This piece covers a toy car's left rear wheel and swings the door backward. Datum: its root hinge axis; x outward, y rearward, z from the floor, in mm.

- Root: an upright 3 mm pin between housing lugs at z 27.0 and 41.0. It swings 145°, then stops on the housing's flank at x −4.
- A sprung nose, 1 mm in radius and 6.3 high, at z 34.5, presses outward with 11 to 20 N. It must hold both ends of the swing, its centre 4.0 from the axis.
- Door hinge at (11.2, −39.4): a 3 × 24 pin, its 5 mm head at z 34.8, fixed in this piece. The door's lug fills z 39.8 to 43.4, over a ring squeezed to 0.75. Another door lug starts at z 52.3.
- Wheel: 33 across, 11 wide, inner face x 10.3, axle y −34, z 16.5; pin 2.5 × 17, hub 10.2 long.
- 25 N at the wheel; 100,000 a year.

Wheel arch and arm are one ABS moulding, because the wheel has to travel with the door. The well has an 18 mm radius, 1.5 mm more than the wheel.

The knuckle fills the 14 mm between the lugs with 0.1 mm at each end. With 25 N at a wheel 34 mm ahead and 16 mm outward, its ends see side forces of about 70 N, and a shorter knuckle would see more. Two square notches, 145° apart and with their corners 2.6 mm from the axis, take the nose and leave 1.05 mm round the 3.1 mm bore.

Two ribs run from the arch to the knuckle. Their edges lie flat on the housing at the end of the swing.

The door's pin is pressed into two shelves at z 39.05 and 43.5, which set the ring's squeeze and 0.1 mm of play. A ramp ahead of the lower shelf leads the ring in. The wheel pin's blind bore is 6.4 mm deep, so its floor sets 0.4 mm of end play.

The part in build123d (millimetres):

```python
"""Arm left.

The origin is on the floor, on the car's centre plane and under its front axle: the root hinge axis stands at x 28, y 148.
"""

import math
from functools import cache
from build123d import *

WALL = 2.0
THIN_WALL = 1.6
EDGE = 0.7  # radius on the creases of the styling
DRAFT = 1.0
RIB_DRAFT = 0.6
BOSS = 5.4
WHEEL_PIN = (2.5, 17, 5, 0.8)
ARM_PIN = (3, 22, 5, 0.8)
DOOR_PIN = (3, 24, 5, 0.8)
JOURNAL = (4, 4.25)  # of other pins in the car; it has no effect on this piece
PRESS_FIT = 0.04  # a bore that grips a knurl is so much smaller than the shank
CLOSE_FIT = 0.1
LEAD_IN = 0.3  # chamfer at the mouth of a bore
JAW_RING, SLIM_RING, RING_SQUEEZE = (JOURNAL[0], 1.5), (4.5, 1), 0.2
JAW_RING_GAP, SLIM_RING_GAP = (cord * (1 - RING_SQUEEZE) for bore, cord in (JAW_RING, SLIM_RING))
HEAD_ROOM = 0.4  # a counterbore is so much wider than its head
WHEEL_R = 16.5
HUB_LENGTH = 10.2
WHEELBASE = 114
REAR_WHEEL_X = 38.3
END_PLAY = 0.2
ARCH_R, WELL_R = 20.7, 18
REAR_AXLE = (WHEELBASE, WHEEL_R)
ARM_AXIS = (28, 148)
DOOR_AXIS = (39.2, 108.6)
ARM_SWING = 145
DOOR_LUG_T = 3.6
FORK_Z = 39.8
DOOR_RING_GAP = SLIM_RING_GAP - CLOSE_FIT / 2  # the ring lifts the lug until it bears on the upper shelf
SHELVES_Z = (FORK_Z - DOOR_RING_GAP, FORK_Z + DOOR_LUG_T + CLOSE_FIT)
ARM_BACK_X, REAR_ARCH_X, ARM_TOP, ARM_PIN_SEAT = 34.4, 50, 52, 34.8
KNUCKLE_R = 3.8
KNUCKLE_Z = (27.1, 40.9)
ARM_RIBS_Z = (28.4, 37.2)
ARM_RIB_T = 2.6
ARM_PLATE = (-1.4, 2.2)  # its faces are measured from the arm's axis
DETENT_AT = (ARM_AXIS[1], 34.5)
DETENT_SIZE = (6.2, 7.4)
NOTCH_R = 2.6
FLANK_X = 24


def facet_plane(a, b, c, inside):
    """The plane through three corners, facing away from a point inside."""
    a, b, c = Vector(a), Vector(b), Vector(c)
    normal = (b - a).cross(c - a).normalized()
    return Plane(a, z_dir=normal if normal.dot(a - Vector(inside)) > 0 else -normal)


def dome_centre(a, b, c, radius, inside):
    """The centre of the sphere of that radius through three corners."""
    circle = Edge.make_three_point_arc(a, b, c)
    return circle.arc_center - facet_plane(a, b, c, inside).z_dir * math.sqrt(radius**2 - circle.radius**2)


def styled(form, wall=0.0, edge=EDGE):
    """A convex styling body, less a wall. A form is a point inside and its facets: three corners, with a radius if the facet is crowned."""
    inside, facets = Vector(form[0]), form[1:]
    crowned = any(len(facet) == 4 for facet in facets)
    inset = wall if crowned else wall + edge
    solid = Solid.make_box(300, 300, 300, Plane(inside - Vector(150, 150, 150)))
    for facet in sorted(facets, key=len):
        plane = facet_plane(*facet[:3], inside)
        if len(facet) == 3:
            solid = solid.split(plane.offset(-inset), Keep.BOTTOM)
        else:
            pole = Plane(dome_centre(*facet, inside), x_dir=-plane.z_dir, z_dir=plane.x_dir)
            solid = solid.intersect(Solid.make_sphere(facet[3] - inset, pole)).solid()
    if not edge:
        return solid
    return solid.fillet(edge, solid.edges()) if crowned else solid.offset_3d([], edge, kind=Kind.ARC)


def room(form, wall=WALL):
    """The hollow of a styling body."""
    return styled(form, wall, 0)


def at_x(x):
    """A side view at x: its corners are (y, z)."""
    return Plane.YZ.offset(x)


def at_z(z):
    """A plan at z: its corners are (x, y)."""
    return Plane.XY.offset(z)


def oblong(u0, u1, v0, v1):
    return [(u0, v0), (u1, v0), (u1, v1), (u0, v1)]


def shrunk(corners, by):
    """An outline with each side moved inward."""
    turn = math.copysign(1, sum(p[0] * q[1] - p[1] * q[0] for p, q in zip(corners, [*corners[1:], corners[0]])))
    points, out = [Vector(p) for p in corners], []
    for before, here, after in zip([points[-1], *points], points, [*points[1:], points[0]]):
        m, n = (Vector(0, 0, turn).cross(side.normalized()) for side in (here - before, after - here))
        out.append(tuple(here + (m + n) * (by / (1 + m.dot(n))))[:2])
    return out


def frustum(plane, foot, top, height):
    """Flat sides from one outline on a plane to another at a height above it."""
    low, high = ([plane.from_local_coords((*p, h)) for p in ring] for ring, h in ((foot, 0), (top, height)))
    sides = [(low[i - 1], low[i], high[i], high[i - 1]) for i in range(len(low))]
    return Solid(Shell([Face(Wire.make_polygon(f)) for f in (low, high, *sides)])).fix()


def prism(plane, corners, height, draft=0.0):
    """An outline drawn out from a plane, narrowing by the draft."""
    return frustum(plane, corners, shrunk(corners, abs(height) * math.tan(math.radians(draft))), height)


def post(plane, centre, diameter, height, draft=0.0):
    """A round boss, pin or bore from a plane, narrowing by the draft."""
    foot = Plane(plane.from_local_coords((*centre, 0)), x_dir=plane.x_dir, z_dir=plane.z_dir * math.copysign(1, height))
    radius, loss = diameter / 2, abs(height) * math.tan(math.radians(draft))
    return Solid.make_cone(radius, radius - loss, abs(height), foot) if draft else Solid.make_cylinder(radius, abs(height), foot)


def clipped(solid, *limits):
    """What a solid shares with all the others."""
    for limit in limits:
        solid = Compound(solid.intersect(limit).solids())
    return solid


def joined(solids):
    return solids[0].fuse(*solids[1:])


def shifted(corners, by):
    return [(x + by[0], y + by[1]) for x, y in corners]


def lug(plane, centre, radius, root, height, draft=0.0):
    """A round eye with tangents to the first and last corners of its root, which runs anticlockwise."""
    middle, touch = Vector(centre), []
    for corner, turn in ((root[-1], 1), (root[0], -1)):
        way = Vector(corner) - middle
        touch.append(middle + way.normalized().rotate(Axis.Z, turn * math.degrees(math.acos(radius / way.length))) * radius)
    start, end = (math.degrees(math.atan2(p.Y - middle.Y, p.X - middle.X)) for p in touch)
    crest = middle + Vector(radius, 0).rotate(Axis.Z, start + (end - start) % 360 / 2)
    rim = Wire([*Wire.make_polygon([touch[1], *root, touch[0]], close=False).edges(), Edge.make_three_point_arc(touch[0], crest, touch[1])])
    face = plane * Face(rim)
    return Solid.extrude_taper(face, plane.z_dir * height, draft) if draft else Solid.extrude(face, plane.z_dir * height)


def leaning(z, x):
    """A plan that passes through z at x, and falls outward by the draft."""
    return Plane((0, 0, z + x * math.tan(math.radians(RIB_DRAFT)))).rotated((0, RIB_DRAFT, 0))


def wedge(solid, way):
    """A flat lug, thinned by the draft along a way across the car."""
    box = solid.bounding_box()
    root = at_x(box.min.X if way > 0 else box.max.X)
    return clipped(solid, prism(root, oblong(box.min.Y - 1, box.max.Y + 1, box.min.Z, box.max.Z), way * (box.size.X + 1), RIB_DRAFT))


def turned(plane, centre, profile):
    """A solid of revolution about a plane's normal, from corners (radius, height)."""
    axis = Plane(plane.from_local_coords((*centre, 0)), x_dir=-plane.y_dir, z_dir=plane.z_dir)
    face = Face(Wire.make_polygon([axis.from_local_coords((r, 0, h)) for r, h in profile]))
    return Solid.revolve(face, 360, Axis(axis.origin, axis.z_dir))


def pin_bore(plane, centre, diameter, depth):
    """A straight bore with a lead-in at its mouth."""
    radius, way = diameter / 2, math.copysign(1, depth)
    mouth = [(0, -way * 0.5), (radius + LEAD_IN, -way * 0.5), (radius + LEAD_IN, 0), (radius, way * LEAD_IN)]
    return turned(plane, centre, [*mouth, (radius, depth), (0, depth)])


ARM_BLOCK = (
    (38, 118, 42),
    ((46, 107, 51), (46, 118, 51), (48, 112, 34)),  # flank
    ((46, 118, 51), (37, 132, 51), (47.5, 121, 34)),
    ((30, 107, 52), (46, 107, 51.7), (30, 130, 52)),  # top
    ((36, 131, 52), (36, 135, 48), (26, 135.5, 48)),
    ((36, 135, 48), (36, 134.5, 28), (26, 135, 28)),
    ((46, 108.3, 51), (47, 106.2, 34), (36, 105.9, 34)),  # front
    ((30, 107, 27.5), (46, 107, 28), (30, 130, 27.5)),
    ((22, 0, 0), (22, 1, 0), (22, 0, 1)),
)
ARM_LAMP = (
    (48, 114, 46),
    ((54.5, 111, 50), (54.5, 117, 50), (54.8, 114, 45)),
    ((54.5, 111, 50.3), (54.5, 117, 50.3), (44, 114, 50.8)),
    ((54.5, 111, 45), (54.5, 117, 45), (44, 114, 40.5)),
    ((54.5, 108.5, 50), (54.5, 108.1, 45), (44, 107.9, 47)),
    ((54.5, 117, 50), (54.5, 117, 45), (44, 120, 47)),
    ((40, 0, 0), (40, 1, 0), (40, 0, 1)),
)


def wheel_arch(axle, back, lip):
    """The outside of a wheel arch, rounded toward its lip."""
    return turned(at_x(0), axle, [(0, back), (ARCH_R + 0.4, back), (ARCH_R, lip - 3), (ARCH_R - 0.4, lip - 1), (ARCH_R - 1.1, lip), (0, lip)])


def wheel_well(axle, floor, wall=0.0):
    """The room of a wheel, or that room with a wall round it."""
    return post(at_x(floor - wall), axle, 2 * (WELL_R + wall), 22, -DRAFT)


def stub_axle(axle, wheel_x):
    """The boss for a wheel pin, and the blind bore whose floor stops the pin short of the hub."""
    face, depth = at_x(wheel_x - END_PLAY), WHEEL_PIN[1] - HUB_LENGTH - 2 * END_PLAY
    return post(face, axle, BOSS + 0.4, -depth - THIN_WALL, DRAFT), pin_bore(face, axle, WHEEL_PIN[0] - PRESS_FIT, -depth)


def layer(low, high, draft=RIB_DRAFT):
    """A layer between two heights at the door's axis, which thins toward the car's centre by the draft."""
    gain = 20 * math.tan(math.radians(draft))
    return prism(at_x(DOOR_AXIS[0] + 20), oblong(80, 140, low - gain, high + gain), -30, draft)


def arm_hollow(wall):
    return [room(ARM_BLOCK, wall).cut(wheel_well(REAR_AXLE, ARM_BACK_X + WALL, wall)), clipped(room(ARM_LAMP, 0.8 * wall), prism(leaning(ARM_TOP - 3.2, 44), oblong(30, 60, 100, 130), -10))]


def arm_trims():
    """The open inner side, and the ways of the door's edge and of its lower lug."""
    inner_side = [(10, 75), (ARM_BACK_X, 75), (ARM_BACK_X, 130), (ARM_AXIS[0], 132), (ARM_AXIS[0], 170), (10, 170)]
    door_way = [(30, 100), (DOOR_AXIS[0], 100), (DOOR_AXIS[0], 110), (ARM_BACK_X, 121), (30, 121)]
    fork_way = clipped(prism(at_z(30), [(30, 100), (44.8, 100), (44.8, 112.2), (30, 112.4)], 20), layer(*SHELVES_Z, -RIB_DRAFT))
    return [prism(at_z(-10), inner_side, 80), clipped(prism(at_z(30), door_way, 30), layer(SHELVES_Z[0], 58, -RIB_DRAFT)), fork_way]


def arm_bores():
    """The arm turns on the pin at its root; the door's pin is pressed into its shelves, up to a counterbore."""
    root = pin_bore(at_z(KNUCKLE_Z[0]), ARM_AXIS, ARM_PIN[0] + CLOSE_FIT, 15)
    seat = post(at_z(ARM_PIN_SEAT), DOOR_AXIS, DOOR_PIN[2] + HEAD_ROOM, -4)
    return root, seat.fuse(pin_bore(at_z(ARM_PIN_SEAT), DOOR_AXIS, DOOR_PIN[0] - PRESS_FIT, 18))


@cache
def make_arm_left():
    """The rear wheel's arch is also the arm on which the side piece swings back."""
    boss, bore = stub_axle(REAR_AXLE, REAR_WHEEL_X)
    low, high = KNUCKLE_Z
    with BuildPart() as arm:
        add([styled(ARM_BLOCK), styled(ARM_LAMP), wheel_arch(REAR_AXLE, ARM_BACK_X, REAR_ARCH_X)])
        add(wheel_well(REAR_AXLE, ARM_BACK_X + WALL), mode=Mode.SUBTRACT)
        add(prism(at_x(60), [(85, 17), (104, 17), (109, 12), (140, 12), (140, -10), (85, -10)], -40, DRAFT), mode=Mode.SUBTRACT)
        add(arm_hollow(WALL), mode=Mode.SUBTRACT)
        for cutter in arm_trims():
            add(cutter, mode=Mode.SUBTRACT)
        # two shelves, with a web between them, bear the door's pin
        floor, roof = SHELVES_Z
        add(clipped(lug(at_z(30), DOOR_AXIS, 3.5, [(46.4, 107.3), (46.4, 117)], 10), layer(ARM_PIN_SEAT, floor)))
        add(clipped(lug(at_z(40), DOOR_AXIS, 3.5, [(45.6, 108.6), (45.6, 112.2)], 15), layer(roof, ARM_TOP - 0.2)))
        web = [(108.8, roof + 0.05), (112.6, roof + 0.05), (112.6, floor - 1), (116, floor - 1), (116, roof + 1.7), (112.1, roof + 1.7), (112.1, 51), (108.8, 51)]
        add(clipped(prism(at_x(41.1), web, 14, -RIB_DRAFT), joined([room(ARM_BLOCK, WALL / 2), room(ARM_LAMP, WALL / 2)])))
        # a ramp ahead of the lower shelf squeezes the door's ring as it comes in
        ramp = [(0, -0.04), (-3.5, -0.04), (-5, -0.8), (-5, -4.4), (0, -4.2)]
        add(prism(at_x(DOOR_AXIS[0] - 3), shifted(ramp, (DOOR_AXIS[1], floor)), 6))
        # tail plate and knuckle, with a notch for the detent at each end of the swing
        plate = [(133.4, low + 0.4), (ARM_AXIS[1], low), (ARM_AXIS[1], high), (142, high), (140.5, 44.6), (133.4, 46)]
        add(prism(at_x(ARM_AXIS[0] + ARM_PLATE[0]), plate, ARM_PLATE[1] - ARM_PLATE[0]))
        add(prism(at_x(26), oblong(135.5, 139.5, 32, 36.5), 6), mode=Mode.SUBTRACT)
        # two ribs run from the arch to the knuckle; their edges lie against the housing's flank at the end of the swing
        swung_back = Location((*ARM_AXIS, 0), (0, 0, -ARM_SWING))
        heel, toe = (tuple((swung_back * Location((FLANK_X - ARM_AXIS[0], reach))).position)[:2] for reach in (13, 2.6))
        for z in ARM_RIBS_Z:
            add(wedge(prism(at_z(z), [(29.5, 133.8), (heel[0] - 1.5, 133.2), (heel[0] + 1.7, 129.5), (heel[0] + 1.4, 135), heel, toe, (29.5, toe[1] + 0.1)], ARM_RIB_T), 1))
        spine = [(ARM_AXIS[0] + ARM_PLATE[0], 134), (ARM_AXIS[0] + ARM_PLATE[0], 131.5), (30.2, 126.5), (ARM_BACK_X, 113), (36, 111.5), (48, 111.5), (48, 134)]
        for z in (ARM_RIBS_Z[0], ARM_PIN_SEAT + 0.9):
            rib = clipped(wedge(prism(at_z(z), spine, ARM_RIB_T), -1), room(ARM_BLOCK, 0.5))
            add(rib.cut(wheel_well(REAR_AXLE, ARM_BACK_X + WALL, WALL / 2)))
        add(post(at_z(low), ARM_AXIS, 2 * KNUCKLE_R, high - low))
        with BuildSketch(at_z(DETENT_AT[1])):
            with Locations(ARM_AXIS), PolarLocations(NOTCH_R, 2, 180 - ARM_SWING, ARM_SWING, endpoint=True):
                Polygon((0, 0), (1.6, -1.6), (1.6, 1.6), align=None)
        extrude(amount=DETENT_SIZE[1] / 2 + 0.5, both=True, mode=Mode.SUBTRACT)
        add(boss)
        add([bore, *arm_bores()], mode=Mode.SUBTRACT)
    return arm.part


result = make_arm_left()
```
